- Links a breaker's moulded handle to its main spring, and carries the spring's upper end over centre.
- Datum: the pivot axis; z toward the handle.
- Pivots: a 5 mm shoulder rivet at each side, its shoulder 1.9 mm long, set in fixed plates 25.4 mm apart inside.
- Between its sides moves a cradle that is 20.8 mm wide over its rivets.
- Two pins cross the legs' path. A fixed one, 4 mm thick, runs from plate to plate, 14 mm from the pivot axis toward on and 22.5 mm above it with the handle upright. A moving one, 3 mm thick and 24 mm long, comes as near as 6.6 mm to the pivot axis.
- Spring pin: 4 mm, at z = 38 mm, held fast. The spring pulls up to 115 N at mid-width.
- Handle: its socket takes a crown 14 mm wide in the swing direction, with its top at z = 46.5 mm.
- Swing: 13° each way, and 2° more to reset.
- Greased pivots inside a closed case.
- Needed: 3,000 a year.

Only 2.3 mm is free on each side between the cradle's rivets and the fixed plates, and a moving leg has to live there. A U bent from 1.5 mm DC01 fits: 22 mm inside, 25 mm outside, 0.2 mm from the plates.

The crown at 46.5 mm is the bend's own bridge, 14 mm wide, and the handle presses onto its edges. The legs keep that width down to the spring pin's underside, then taper to a rounded eye at the pivot. The pin holes are reamed to 3.98 mm to grip the pin; the pivot holes are 5.1 mm and run on the shoulders.

The taper and the eye keep the legs off the two cross pins. The taper starts at z = 36 mm, so with the handle on, the legs pass the fixed pin by 0.3 mm. A start at 32 mm would leave only 0.09 mm; a laser's ±0.1 mm can use that up, and the handle then stops short.

Strength is not the issue. The spring pulls the legs down onto their shoulders, and half of 115 N on 5 × 1.5 mm of bearing is about 8 MPa. I laser-cut and bend it, then zinc plate it.

CAD program (build123d, mm):

```python
"""Yoke."""

from build123d import *

THIN = 1.5
CENTRE_HALF = 15.5
LINK_W = 9
YOKE_PIN = 38
YOKE_TOP = 46.5
YOKE_W = 14
PIN_D = 4
PIN_SEAT = PIN_D - 0.02
YOKE_X = 11
RIVET_SHOULDER = 5


def outline(*corners):
    """A polygon; a corner (u, v, radius) is rounded."""
    if sum(a[0] * b[1] - a[1] * b[0] for a, b in zip(corners, corners[1:] + corners[:1])) < 0:
        corners = corners[::-1]
    with BuildSketch() as sketch:
        Polygon(*[corner[:2] for corner in corners], align=None)
        for u, v, *radius in corners:
            if radius and radius[0]:
                fillet(sketch.vertices().sort_by_distance((u, v, 0))[0], radius[0])
    return sketch.sketch


def left_half(corners):
    return [(-u, *rest) for u, *rest in reversed(corners)]


def both_sides(*corners):
    """A polygon that is symmetric about v, from the corners of its right half."""
    return outline(*corners, *left_half(corners))


def discs(d, *centres):
    with BuildSketch() as sketch:
        with Locations(*(centres or [(0, 0)])):
            Circle(d / 2)
    return sketch.sketch


def folded(thickness, *path, radius=None):
    """The section of a bent strip, from the corners of its middle line; a corner (u, v, radius) has an inner radius of its own."""
    points, radii = [Vector(p[:2]) for p in path], [p[2] if p[2:] else radius or thickness for p in path]
    ways = [(b - a).normalized() for a, b in zip(points, points[1:])]
    left, right = [], []
    for point, inner, before, after in zip(points, radii, ways[:1] + ways, ways + ways[-1:]):
        mitre = Vector(-before.Y - after.Y, before.X + after.X) * (thickness / 2 / (1 + before.dot(after)))
        turn = before.cross(after).Z
        for side, sign in ((left, 1), (right, -1)):
            corner = point + mitre * sign
            side.append((corner.X, corner.Y, 0 if abs(turn) < 1e-6 else inner + thickness * (turn * sign < 0)))
    return outline(*left, *reversed(right))


def pad(sketch, start, end, on=Plane.XY, draft=0, mode=Mode.ADD):
    """Extrudes a sketch between two coordinates of the axis square to its plane; draft narrows it toward the end."""
    if on == Plane.XZ:
        start, end = -start, -end
    prism = extrude(sketch, abs(end - start), taper=draft, mode=Mode.PRIVATE)
    add(on.offset(start).location * (prism if end > start else prism.mirror(Plane.XY)), mode=mode)


def cut(sketch, start, end, on=Plane.XY, draft=0):
    pad(sketch, start, end, on, draft, Mode.SUBTRACT)


def trim(sketch, start, end, on=Plane.XY, draft=0):
    pad(sketch, start, end, on, draft, Mode.INTERSECT)


side, top, eye = YOKE_X + THIN / 2, YOKE_TOP - THIN / 2, LINK_W / 2
with BuildPart() as yoke:
    pad(folded(THIN, (-side, -eye), (-side, top), (side, top), (side, -eye)), -YOKE_W / 2, YOKE_W / 2, Plane.XZ)
    trim(both_sides((eye - 0.2, -eye, eye - 0.2), (YOKE_W / 2, YOKE_PIN - 2), (YOKE_W / 2, YOKE_TOP)), -CENTRE_HALF, CENTRE_HALF, Plane.YZ)  # the taper passes the fixed pin by 0.3 with the handle on
    cut(discs(RIVET_SHOULDER + 0.1), -CENTRE_HALF, CENTRE_HALF, Plane.YZ)
    cut(discs(PIN_SEAT, (0, YOKE_PIN)), -CENTRE_HALF, CENTRE_HALF, Plane.YZ)

result = yoke.part
```
